A robot's forearm drive needs at least 3.5 kN m of relief from a weight on its crank.

Coordinates are rearward from the shoulder axis along a line parallel to the crank's seat, which dips 2.5° from the line to the crank's pin, upward from that line, and sideways from the mid-plane (right positive).
- The crank's tongue, 116 mm wide and 64 thick, ends at 935 mm, centred at +85. Its top, at 82 mm, is the seat, with clearance holes for four M20 bolts at 834 and 900 mm, 28 mm to each side, and two 10 mm dowels between them at 867 mm.
- The weight must stay within 950 mm of the robot's turning axis, 305 mm behind the shoulder.
- A spring cylinder, 270 mm across and centred at -200, reaches back to 855 mm as it swings.
- A link 34 mm thick, at +85, sweeps the space above a line from 800 mm out and 115 up to 1,020 out and 365 up.
- Our foundry pours no wall over 60 mm; our steel store holds plate up to 100 mm thick.
- It must be liftable by crane; 60 a year.

At about 0.92 m, 3.5 kN m needs some 390 kg. I aim for 400 kg with ballast, which gives 3.6 kN m. A solid block is ruled out by the 60 mm limit, so this is a grey iron shell, open below, for three loose steel plates. Both are cheap mass, and grey iron casts well and needs no toughness here.

The back is an arc of 776 mm radius round a point 300 mm behind the shoulder, almost on the turning axis. That keeps the iron well inside the allowed swing. The shell is 810 mm wide, centred on the tongue, and 430 high. On the left its front steps back from 788 to 866 mm and beyond, clear of the spring cylinder. A sloping slot, 56 mm wide at the top, lets the link lean in.

Main walls are 42 mm. A thicker block over the tongue takes the four M20 threads and the dowels, one in a hole and one in a slot. Three bosses inside are tapped M16 to draw the plates up, and two M16 threads on top take lifting eyes.

The foundry's 60 mm limit sets the size of the pocket. It starts at 840 mm just left of the slot, and reaches left to -265, back to 1,017 and up to 325; that leaves 52 mm of iron in front, 55 at the left end, 59 at the back and 47 in the roof. A pocket from 862 mm, to -250, 1,014 and 305, would leave 74, 70, 62 and 67. The bosses are 48 mm across, since at 52 the iron over them would have room for a 61 mm ball.

Over the seat a hollow starts at 138 mm, which leaves 59 mm with the machining stock; from 142 it would be 63. In front of this hollow, under the slot's floor, there would still be room for a 68 mm ball, so a hole 30 mm across is cored there, 30 mm up from the seat, at 858 mm on the tongue's middle line. It stays 8 mm or more clear of the threads and dowels.

The model, in FreeCAD:

```python
"""Counterweight."""

import FreeCAD as App
import Part
from FreeCAD import Vector
import math

LINK_Y = 85  # plane of the rear link
STOCK = 3  # on cast faces that are machined
PITCH = {16: 2, 20: 2.5}
TAP_DRILL = {16: 14, 20: 17.5}
JIG_POINT = 118  # drills of the jig; those of the mill have 140 degrees


def polar(r, angle, at=(0, 0)):
    return at[0] + r * math.cos(math.radians(angle)), at[1] + r * math.sin(math.radians(angle))


def grid(us, vs):
    return [(u, v) for u in us for v in vs]


DOWEL_D, DOWEL_LENGTH = 10, 24  # two locate the weight on the crank
GUIDE_PLAY, GUIDE_RUN = 0.04, 1  # a dowel's slot: its play across, and its room to each end
TONGUE_TOP = 82
WEIGHT_FRONT, WEIGHT_WING, WEIGHT_LOW, WEIGHT_HIGH = 788, 955, -58, 372
WEIGHT_AXIS, WEIGHT_R, WEIGHT_SIDES = 300, 776, (-320, 490)
WEIGHT_STEP = [(WEIGHT_FRONT, -18), (866, -52), (866, -192)]  # x, y: the front gives way to the spring cylinder
WEIGHT_NOTCH = [(780, 84), (1045, 385), (780, 385)]  # room for the rear link when the arm leans back
# bolts: m, length, side, level of the face under the heads, spots
WEIGHT_BOLTS = (20, 80, "-Z", 38, grid((834, 900), (LINK_Y - 28, LINK_Y + 28)))
WEIGHT_DOWELS = grid((867,), (LINK_Y - 28, LINK_Y + 28))
WEIGHT_WALL = 42
FILL_BACK = 1017
FILL_THICK = 100
FILL_COUNT = 3
FILL_BOSS = 48
FILL_LOW = WEIGHT_LOW + 2
FILL_TOP = FILL_LOW + FILL_COUNT * FILL_THICK
FILL_BOLTS = (16, 300, "-Z", FILL_LOW + 26, [(880, 335), (950, 200), (960, -110)])
SEAT_BACK, SEAT_SIDES, SEAT_TOP = 944, (LINK_Y - 59, LINK_Y + 59), 138  # the block that stays over the crank's tongue
FILL_PLAN = [(830, 448), (830, SEAT_SIDES[1]), (SEAT_BACK, SEAT_SIDES[1]), (SEAT_BACK, SEAT_SIDES[0]), (840, SEAT_SIDES[0]), (840, -6), (904, -30), (904, -181), (960, -265), (FILL_BACK, -265), (FILL_BACK, 448)]
WEIGHT_ROOF = [(800, WEIGHT_LOW - 1), (800, 270), (945, 325, 30), (995, 325, 15), (FILL_BACK + 4, FILL_TOP + 10), (FILL_BACK + 4, WEIGHT_LOW - 1)]  # x, z
SEAT_ROOM = [(860, SEAT_TOP, 8), (SEAT_BACK + 10, SEAT_TOP), (SEAT_BACK + 10, FILL_TOP + 5)]  # under the notch
NOTCH_FLOOR = [(SEAT_BACK - 10, FILL_TOP + 5), (SEAT_BACK + 10, FILL_TOP + 5), (FILL_BACK + 20, 340), (SEAT_BACK - 10, 340)]
SEAT_HOLE_AT, SEAT_HOLE_D, SEAT_HOLE_DEPTH = (858, LINK_Y), 30, 30  # cored up from the seat, where the iron in front of its room would be over 60 thick


def sign(side):
    return -1 if side[0] == "-" else 1


def point(axis, level, at=(0, 0)):
    return Vector(*{"Y": (at[0], level, at[1]), "Z": (*at, level)}[axis])


def outline(corners):
    """The circles (u, v, r) of a belt through corners (u, v), or (u, v, radius) where they are rounded; r is negative where it turns clockwise."""
    circles = []
    for before, (u, v, *radius), after in zip([corners[-1], *corners[:-1]], corners, [*corners[1:], corners[0]]):
        if radius:
            way = math.degrees(math.atan2(v - before[1], u - before[0]))
            turn = (math.degrees(math.atan2(after[1] - v, after[0] - u)) - way + 180) % 360 - 180
            r = math.copysign(radius[0], turn)
            circles.append((*polar(r / math.cos(math.radians(turn / 2)), way + turn / 2 + 90, (u, v)), r))
        else:
            circles.append((u, v, 0))
    return circles


def tangents(circles):
    """The straight runs of a belt that goes round circles (u, v, r), each with the angle of its outward normal."""
    runs = []
    for (u0, v0, r0), (u1, v1, r1) in zip(circles, [*circles[1:], circles[0]]):
        lean = math.acos(round((r0 - r1) / math.hypot(u1 - u0, v1 - v0), 12))
        angle = math.degrees(math.atan2(v1 - v0, u1 - u0) - lean)
        runs.append((angle, polar(r0, angle, (u0, v0)), polar(r1, angle, (u1, v1))))
    return runs


def belt(axis, level, circles):
    """The wire of a belt round these circles, square to an axis."""
    runs = tangents(circles)
    edges = []
    for (angle, a, b), (leave, c, _), (u, v, r) in zip(runs, [*runs[1:], runs[0]], [*circles[1:], circles[0]]):
        if math.hypot(b[0] - a[0], b[1] - a[1]) > 1e-6:
            edges.append(Part.LineSegment(point(axis, level, a), point(axis, level, b)).toShape())
        if r:
            turn = (leave - angle) % 360 if r > 0 else -((angle - leave) % 360)
            middle = polar(r, angle + turn / 2, (u, v))
            edges.append(Part.Arc(point(axis, level, b), point(axis, level, middle), point(axis, level, c)).toShape())
    return Part.Wire(edges)


def oblong(u0, u1, v0, v1, radius=0):
    return outline([(u, v, radius) if radius else (u, v) for u, v in ((u0, v0), (u1, v0), (u1, v1), (u0, v1))])


def slab(axis, circles, start, end, draft=0):
    """Extrudes a belt from level to level; draft narrows it toward the end."""
    wire = belt(axis, start, circles)
    if draft:
        inset = abs(end - start) * math.tan(math.radians(draft))
        return Part.makeLoft([wire, belt(axis, end, [(u, v, r - inset) for u, v, r in circles])], True, True)
    return Part.Face(wire).extrude(point(axis, end - start))


def disc(d, start, end, at, draft):
    height = abs(end - start)
    return Part.makeCone(d / 2, d / 2 - height * math.tan(math.radians(draft)), height, Vector(*at, start), Vector(0, 0, math.copysign(1, end - start)))


def holes(side, spots, top, d, depth, tap=0, thread=0, point=140):
    """What the drill and the tap take away."""
    way = Vector(0, 0, -sign(side))
    tools = []
    for at in spots:
        start = Vector(*at, top)
        tool = Part.makeCylinder(d / 2, depth, start, way)
        tool = tool.fuse(Part.makeCone(d / 2, 0, d / 2 / math.tan(math.radians(point / 2)), start + way * depth, way))
        if tap:
            tool = tool.fuse(Part.makeCylinder(tap / 2, thread, start, way))
        tools.append(tool.removeSplitter())
    return tools


def threaded(side, spots, top, m, thread, point=140):
    return holes(side, spots, top, TAP_DRILL[m], thread + math.ceil(2 * PITCH[m]), m, thread, point)


def tapped(bolts, face, point=140):
    """Blind threads for these bolts, from the face that they enter."""
    m, length, side, level, spots = bolts
    return threaded(side, spots, face, m, math.ceil(length - abs(level - face) + 1.5 * PITCH[m]), point)


def guided(side, at, top, d, depth, centre):
    """The slot for a dowel that only clocks the piece. It points at the pilot or the dowel that centres it, so that their distance is free."""
    angle = math.degrees(math.atan2(at[1] - centre[1], at[0] - centre[0]))
    ends = [(*polar(way * GUIDE_RUN, angle, at), (d + GUIDE_PLAY) / 2) for way in (-1, 1)]
    return slab("Z", ends, top - sign(side) * depth, top + sign(side))


def dowel_pair(side, spots, top, d=DOWEL_D, depth=DOWEL_LENGTH / 2 + 2):
    """A hole and a slot for two dowels that stand in the other piece."""
    return [*holes(side, spots[:1], top, d, depth), guided(side, spots[1], top, d, depth, spots[0])]


WEIGHT_LUGS = [(992, LINK_Y - 145), (992, LINK_Y + 145)]
WEIGHT_CUTS = [
    Part.makeBox(108, 96, STOCK + 1, Vector(866 - 54, LINK_Y - 48, TONGUE_TOP - STOCK - 1)),
    *tapped(WEIGHT_BOLTS, TONGUE_TOP),
    *dowel_pair("-Z", WEIGHT_DOWELS, TONGUE_TOP),
    *threaded("+Z", WEIGHT_LUGS, WEIGHT_HIGH + 6, 16, 28),  # for lifting eyes
]
WEIGHT_JIG = tapped(FILL_BOLTS, FILL_TOP, JIG_POINT)


def rim_corner(rim, v, radius):
    """The rounding, with its centre at v, that touches the rim from inside."""
    return WEIGHT_AXIS + math.sqrt((rim - radius) ** 2 - v ** 2), v, radius


def fill_outline():
    """The mouth of the weight's pocket."""
    radius = 12
    r = WEIGHT_R - WEIGHT_WALL
    rim = (WEIGHT_AXIS, 0, r)
    u = FILL_BACK - radius
    v = math.sqrt((r - radius) ** 2 - (u - WEIGHT_AXIS) ** 2)
    return [
        *outline([(*at, radius) for at in FILL_PLAN])[:-2],
        rim_corner(r, FILL_PLAN[-2][1] + radius, radius),
        rim,
        (u, -v, radius),
        (u, v, radius),
        rim,
        rim_corner(r, FILL_PLAN[-1][1] - radius, radius),
    ]


def weight_hollow():
    hollow = slab("Z", fill_outline(), WEIGHT_LOW - 1, WEIGHT_HIGH - 40, draft=0.5)
    hollow = hollow.common(slab("Y", outline(WEIGHT_ROOF), -400, 500))
    hollow = hollow.fuse(slab("Y", outline(SEAT_ROOM), LINK_Y - 30, LINK_Y + 30)).removeSplitter()
    hollow = hollow.cut(slab("Y", outline(NOTCH_FLOOR), LINK_Y - 42, LINK_Y + 42))
    for at in FILL_BOLTS[-1]:
        hollow = hollow.cut(disc(FILL_BOSS, WEIGHT_HIGH - 40, FILL_TOP, at, draft=3))
    hollow = hollow.fuse(slab("Z", oblong(740, 960, LINK_Y - 68, LINK_Y + 98, 12), WEIGHT_LOW - 1, TONGUE_TOP + 6, draft=1.5)).removeSplitter()  # for the crank's tongue
    hollow = hollow.cut(slab("Z", oblong(814, 918, LINK_Y - 46, LINK_Y + 46, 8), TONGUE_TOP + 10, TONGUE_TOP - STOCK, draft=3))
    hollow = hollow.fuse(disc(SEAT_HOLE_D, TONGUE_TOP - STOCK - 1, TONGUE_TOP + SEAT_HOLE_DEPTH, SEAT_HOLE_AT, draft=3))
    return hollow.removeSplitter()


def counterweight_casting():
    left, right = WEIGHT_SIDES
    back = WEIGHT_AXIS + WEIGHT_R
    radius = 8
    corners = [(WEIGHT_FRONT, right), *WEIGHT_STEP, (WEIGHT_WING, left), (1200, left), (1200, right)]
    plan = [
        *outline([(*at, radius) for at in corners])[:-2],
        rim_corner(WEIGHT_R, left + radius, radius),
        (WEIGHT_AXIS, 0, WEIGHT_R),
        rim_corner(WEIGHT_R, right - radius, radius),
    ]
    weight = slab("Z", plan, WEIGHT_LOW, WEIGHT_HIGH, draft=1)
    weight = weight.cut(slab("Y", outline([(back + 8, 60), (back - 14, 200, 900), (back - 56, WEIGHT_HIGH + 10), (1200, 400), (1200, 60)]), -400, 500))
    weight = weight.cut(slab("Y", outline([(WEIGHT_FRONT - 11, 309), (951, WEIGHT_HIGH), (951, 400), (WEIGHT_FRONT - 11, 400)]), -400, 500))
    # the groove
    sections = []
    for z, x, w in ((72, back - 18, 12), (190, back - 28, 13), (WEIGHT_HIGH + 5, back - 72, 14)):
        sections.append(belt("Z", z, outline([(x, LINK_Y - w), (x, LINK_Y + w), (x + 60, LINK_Y + w + 30), (x + 60, LINK_Y - w - 30)])))
    weight = weight.cut(Part.makeLoft(sections, True, True))
    top, floor = WEIGHT_HIGH + 10, 80
    inset = (top - floor) * math.tan(math.radians(1.5))
    notch = Part.makeLoft([
        belt("Z", top, oblong(740, 1060, LINK_Y - 28, LINK_Y + 28)),
        belt("Z", floor, oblong(740 + inset, 1060 - inset, LINK_Y - 28 + inset, LINK_Y + 28 - inset)),
    ], True, True)
    weight = weight.cut(notch.common(slab("Y", outline(WEIGHT_NOTCH), 0, 200)))
    for at in WEIGHT_LUGS:
        weight = weight.fuse(disc(52, WEIGHT_HIGH - 20, WEIGHT_HIGH + 6, at, draft=3))
    return weight.removeSplitter().cut(weight_hollow()).removeSplitter()


casting = counterweight_casting()
piece = casting
for tool in WEIGHT_CUTS + WEIGHT_JIG:
    piece = piece.cut(tool)

result = piece.removeSplitter()
Part.show(result)
```
